- This part holds the bearing at the plain end of a conveyor's drive shaft and covers the shaft's end.
- All depths run outward from the inner face of the plate that carries it.
- Plate: 12 thick, bore 53 H7 with a 0.5 mm chamfer at its outer face, four M4 threads on a 62 mm circle.
- Bearing: self-aligning 2204-2RS, sealed on both sides, 47 outside, lying from 2 to 20 mm deep and fixed on the shaft.
- Shaft: 20 mm thick, ending 24 mm deep. It is located at its other end, so here the bearing must be able to shift outward by at least 1 mm.
- Load: 600 N across the shaft at 107 rpm.
- Wood dust, and hands near the shaft's end.
- 100 a year.

Since the shaft is held at its other end, this seat must carry load across the shaft and leave it free lengthwise. A 47 H7 bore does that. It runs 21.5 mm deep, so the bearing can move 1.5 mm out before it meets a lip with a 41 mm opening.

The spigot is 52.95 mm and fills the plate's 12 mm bore. The bearing's middle lies 11 mm deep, inside the plate, so the 600 N goes straight into it and the screws only hold the housing on. The wall round the bearing is 3 mm.

A 73 mm flange, 12 thick, takes four countersunk M4 screws, whose heads lie flush. The outer end is closed: its floor is 26 mm deep, 2 clear of the shaft, and 2.5 thick. The cap narrows from 49 to 45 mm and leaves the screw heads free.

All of it is round, so it is turned in free-cutting steel and then drilled. Paint is masked off the fits.

The model, in build123d:

```python
"""Rear bearing housing. Housing seat 2204, H7, in which the bearing floats; its closed end covers the shaft."""

from build123d import *

CLEAR = {4: 4.5, 5: 5.5, 6: 6.6, 8: 9}
SUNK_HEAD = 8.96  # ISO 10642 M4
DRIVE_BEARING = (20, 47, 18, 26.3, 1)  # 2204, self-aligning: bore, outside, width, inner ring, edge
EDGE = 0.5
CORNER_R = 0.4
BED_W = 140
WEB = BED_W / 2
SHAFT_SHOULDER = 72
SHAFT_REAR = 94
SPIGOT_D, SPIGOT_PLAY, HOUSING_D, HOUSING_FLANGE, HOUSING_PCD, HOUSING_THROAT = 53, 0.05, 73, 12, 62, 41
BEARING_FLOAT, SHAFT_ROOM, CAP_T, CAP_D = 1.5, 2, 2.5, (45, 49)  # in the rear housing; its cap at top and foot
PLATE_T = 12


def lifted(places, z):
    return [place * Pos(0, 0, z) for place in places]


def circle_of_four(d):
    return [Rot(0, 0, 45 + 90 * k) * Pos(d / 2, 0) for k in range(4)]


def turned(*points):
    """The half section of a turned piece about z, from (radius, z) points; a third number rounds that corner."""
    with BuildSketch(Plane.XZ) as section:
        with BuildLine():
            Polyline(*[corner[:2] for corner in points], close=True)
        make_face()
        for r, z, radius in [corner for corner in points if len(corner) == 3]:
            fillet(section.vertices().sort_by_distance((r, z, 0))[0], radius)
    return section.sketch


def other_end(points):
    return [(r, -z, *radius) for r, z, *radius in points]


def mouth(d, z):
    """The chamfered upper end of a bore."""
    return [(d / 2 + EDGE, z), (d / 2, z - EDGE)]


def rim(d, z, edge=EDGE):
    """The chamfered upper end of a round."""
    return [(d / 2 - edge, z), (d / 2, z - edge)]


HOUSING_TOP, SPIGOT_R = PLATE_T + HOUSING_FLANGE, (SPIGOT_D - SPIGOT_PLAY) / 2
HOUSING_HOLES = lifted(circle_of_four(HOUSING_PCD), HOUSING_TOP)
HOUSING_RIM = rim(HOUSING_D, HOUSING_TOP, EDGE / 2)
HOUSING_SPIGOT = [(SPIGOT_R - EDGE, 0), (SPIGOT_R, EDGE), (SPIGOT_R, PLATE_T, CORNER_R), (HOUSING_D / 2, PLATE_T)]
BEARING_FROM = SHAFT_SHOULDER - WEB  # in its housing
BEARING_TO = BEARING_FROM + DRIVE_BEARING[2]
CAP_FLOOR = SHAFT_REAR - WEB + SHAFT_ROOM
REAR_SEAT = [*other_end(mouth(DRIVE_BEARING[1], 0)), (DRIVE_BEARING[1] / 2, BEARING_TO + BEARING_FLOAT, CORNER_R),
             (HOUSING_THROAT / 2, BEARING_TO + BEARING_FLOAT), (HOUSING_THROAT / 2, CAP_FLOOR, CORNER_R)]
REAR_CAP = [(CAP_D[0] / 2, CAP_FLOOR + CAP_T), (CAP_D[1] / 2, HOUSING_TOP, CORNER_R)]


def housing(*inside):
    with BuildPart() as part:
        revolve(turned(*inside, *HOUSING_RIM, *reversed(HOUSING_SPIGOT)), Axis.Z)
        with Locations(*HOUSING_HOLES):
            CounterSinkHole(CLEAR[4] / 2, SUNK_HEAD / 2, counter_sink_angle=90)
    return part.part


result = housing(*REAR_SEAT, (0, CAP_FLOOR), (0, CAP_FLOOR + CAP_T), *REAR_CAP)
```
